This carriage joins a pipette's toothed rack to the piston of a disposable tip. Sizes are from the top end of the piston's stem, on its axis.

- Stem: 6.5 mm across; a groove 2 mm wide and 4.5 mm across starts 5 mm down. It enters from the front; a lever then presses it back. No end play is allowed.
- Lever: turns on a 2.5 x 16 mm pin, grooved at its middle, 3 mm behind the axis and 5 mm up; cheeks 11.5 mm apart.
- Rack: back face 11 mm in front. Its foot, a 14 x 1.6 mm bar with a 5.4 mm boss for a 2.2 x 9.5 mm screw from behind (head 4.2 mm across), reaches in to 5.3 mm at 27.9 mm height. It clamps a leaf spring, 11 x 0.76 mm, which bends back 0.8 mm lower down.
- Body: rails at 10.3 mm radius, left, right and behind. A 6 mm sprung shoe rubs the back rail at 11 mm height and needs 10.5 mm of depth.
- Room: 12 mm below to 33.2 mm above.
- Load: 35 N down, 25 N up.
- 15 to 40 °C.
- 20,000 a year.

Any play between stem and holder would go straight into the dose, so the cradle decides this part. It is a half-round of 3.5 mm radius, open to the front, with a rib whose flanks lean 12°. At the stem's radius the rib is 2 mm wide, the same as the groove. Pressed back, the groove's edges therefore bear on both flanks; a parallel rib would need room to slip in. The rib's root sees only 35 / (2.1 x π x 3.5) = 1.5 MPa in shear.

The holder slides along the body all day, hence acetal, moulded. A round block 20 mm long runs on the three rails with 0.2 mm of play a side. Below it the holder narrows to 11.2 mm, to stand between the lever's cheeks. The pivot hole is 2.48 mm. The pin's grooved middle grips in it; 0.02 mm alone is less than a moulded hole's scatter.

In front, a cross groove takes the rack's bar, and a flat seat takes the leaf. Under the seat the pocket is 1 mm deeper, so the leaf can bend. The back is cored out for the screw's head and the sprung shoe.

The model, in CadQuery:

```python
"""Piston holder."""

from math import radians, tan
import cadquery as cq

DRAFT = 0.55  # degrees
PLAY = 0.2
GATE_FLAT = 0.5  # keeps a gate's stub off the next piece
STEM_D = 6.5
NECK_D = 4.5
NECK_L = 2
STEM_HEAD = 5
RAIL_R = 10.3
RACK_X = 14
RACK_T = 3
RACK_W = 14
HOLDER_W, HOLDER_Z, BLOCK_Z, SEAT_X, SEAT_Z, RACK_SCREW_Z = 11.2, -10.5, (12.3, 32.5), 4.5, 23.5, 27.9
SEAT_T, BAR_T, STEM_PLAY, WEDGE, OVERTRAVEL = 2.4, 1.6, 0.25, 12, 0.6
DRAG_Z = 11
DRAG_D = 6
DRAG_FLOOR = 1.6
PIVOT_X = -3
PIVOT_Z = 5
FORK_W = 16
WEB_X = 13.5
LEAF_W = 11
LEAF_TOP = 30.8
CLEAR_D = 2.6
PIN_D = 2.5
TIGHT = 0.02
DRAG_SPRING = (0.6, 4, 9, 10.9, 8.9)


def pad(x0, x1, width, z0, z1, y=0):
    """A block along x that narrows from x0 to x1."""
    return (
        cq.Workplane("YZ", origin=(x0, y, (z0 + z1) / 2))
        .rect(width, z1 - z0)
        .extrude(x1 - x0, taper=DRAFT)
    )


def slope(length):
    return length * tan(radians(DRAFT))


def holder_pockets():
    """What is cored out from the back: screw recess, drag bore and the room round the pivot."""
    pockets = pad(-RAIL_R, SEAT_X - SEAT_T, 12.6, DRAG_Z + DRAG_D / 2 + 1.7, RACK_SCREW_Z + 2.6)
    for side in (-1, 1):
        pockets = pockets.union(pad(-RAIL_R, 0.6, 2.8, BLOCK_Z[0] + 1.7, RACK_SCREW_Z + 2.6, side * 5.9))
        pockets = pockets.union(pad(-RAIL_R, 0.6, 2.2, 2.1, DRAG_Z - DRAG_D / 2 - 1.2, side * 2.5))
    length = RAIL_R + 1
    back = DRAG_FLOOR + DRAG_SPRING[4] - RAIL_R - length
    bore = cq.Solid.makeCone(
        DRAG_D / 2 + 0.05 + slope(length), DRAG_D / 2 + 0.05, length,
        cq.Vector(back, 0, DRAG_Z), cq.Vector(1, 0, 0),
    )
    return pockets.union(cq.Workplane(obj=bore))


def stem_cradle():
    """Open to the front. Its rib is a wedge: the lever presses the stem's groove onto both flanks, which leaves no end play."""
    head, crest, middle = STEM_D / 2 + STEM_PLAY, NECK_D / 2 + STEM_PLAY, -STEM_HEAD - NECK_L / 2
    root, land = (NECK_L / 2 + (r - STEM_D / 2) * tan(radians(WEDGE)) for r in (head, crest))
    side = [(head, HOLDER_Z), (head, middle - root), (crest, middle - land), (crest, middle + land), (head, middle + root), (head, GATE_FLAT)]

    def outline(wider):
        return [(r + wider, z) for r, z in side] + [(-r - wider, z) for r, z in side[::-1]]

    cradle = (
        cq.Workplane("YZ")
        .polyline(outline(0)).close()
        .workplane(offset=WEB_X)
        .polyline(outline(0.2)).close()
        .loft(ruled=True)
    )
    back = (
        cq.Workplane("YZ")
        .polyline([(0, HOLDER_Z), *side, (0, GATE_FLAT)]).close()
        .revolve(180, (0, 0, 0), (0, 1, 0))
    )
    cradle = cradle.union(back)
    for way in (-1, 1):  # the rib's lead-in draws the stem to its height
        lead_in = (
            cq.Workplane("XZ")
            .polyline([(0.3, middle + way * (root + 0.05)), (2.6, middle + way * (root + 0.05)), (2.6, middle + way * 0.3)])
            .close()
            .extrude(head, both=True)
        )
        cradle = cradle.union(lead_in)
    return cradle


low, top = BLOCK_Z
drag_boss = cq.Solid.makeCone(
    DRAG_D / 2 + 1.5, DRAG_D / 2 + 1.7, RAIL_R,
    cq.Vector(-RAIL_R, 0, DRAG_Z), cq.Vector(1, 0, 0),
)
holder = (
    pad(0, -RAIL_R, 2 * RAIL_R + 1, low - 0.1, top)
    .union(pad(0, 2.5, 2 * RAIL_R + 1, low - 0.1, top))
    .union(cq.Workplane(obj=drag_boss))
    .intersect(cq.Workplane("XY").circle(RAIL_R - PLAY).extrude(top + 1, both=True))
    .union(pad(0, -5.6, HOLDER_W, HOLDER_Z, low + 1))
    .union(pad(0, 2.5, HOLDER_W, HOLDER_Z, low + 1))
    .union(pad(0, PIVOT_X + WEB_X - OVERTRAVEL, HOLDER_W, HOLDER_Z, HOLDER_Z + 3))  # stops the lever only when no stem is in
    .union(pad(0, RACK_X - RACK_T - 0.1, RACK_W + 1.4, low - 0.1, top))
)
# Seat for leaf and rack, with room below it for the leaf to give; its walls key the rack's bar and back the rack
holder = (
    holder
    .cut(pad(RACK_X, SEAT_X + PLAY, 2 * RACK_W, RACK_SCREW_Z - BAR_T / 2 - 0.13, RACK_SCREW_Z + BAR_T / 2 + 0.13))
    .cut(pad(RACK_X, SEAT_X, LEAF_W + 0.55, low - 1, LEAF_TOP + 0.3))
    .cut(pad(RACK_X, SEAT_X - 1, LEAF_W + 0.55, low - 1, SEAT_Z))
    .cut(holder_pockets())
    .cut(stem_cradle())
    .cut(cq.Workplane("YZ", origin=(0, 0, RACK_SCREW_Z)).circle(CLEAR_D / 2).extrude(SEAT_X))
    .cut(cq.Workplane("XZ", origin=(PIVOT_X, 0, PIVOT_Z)).circle((PIN_D - TIGHT) / 2).extrude(FORK_W / 2, both=True))
)

result = holder
```
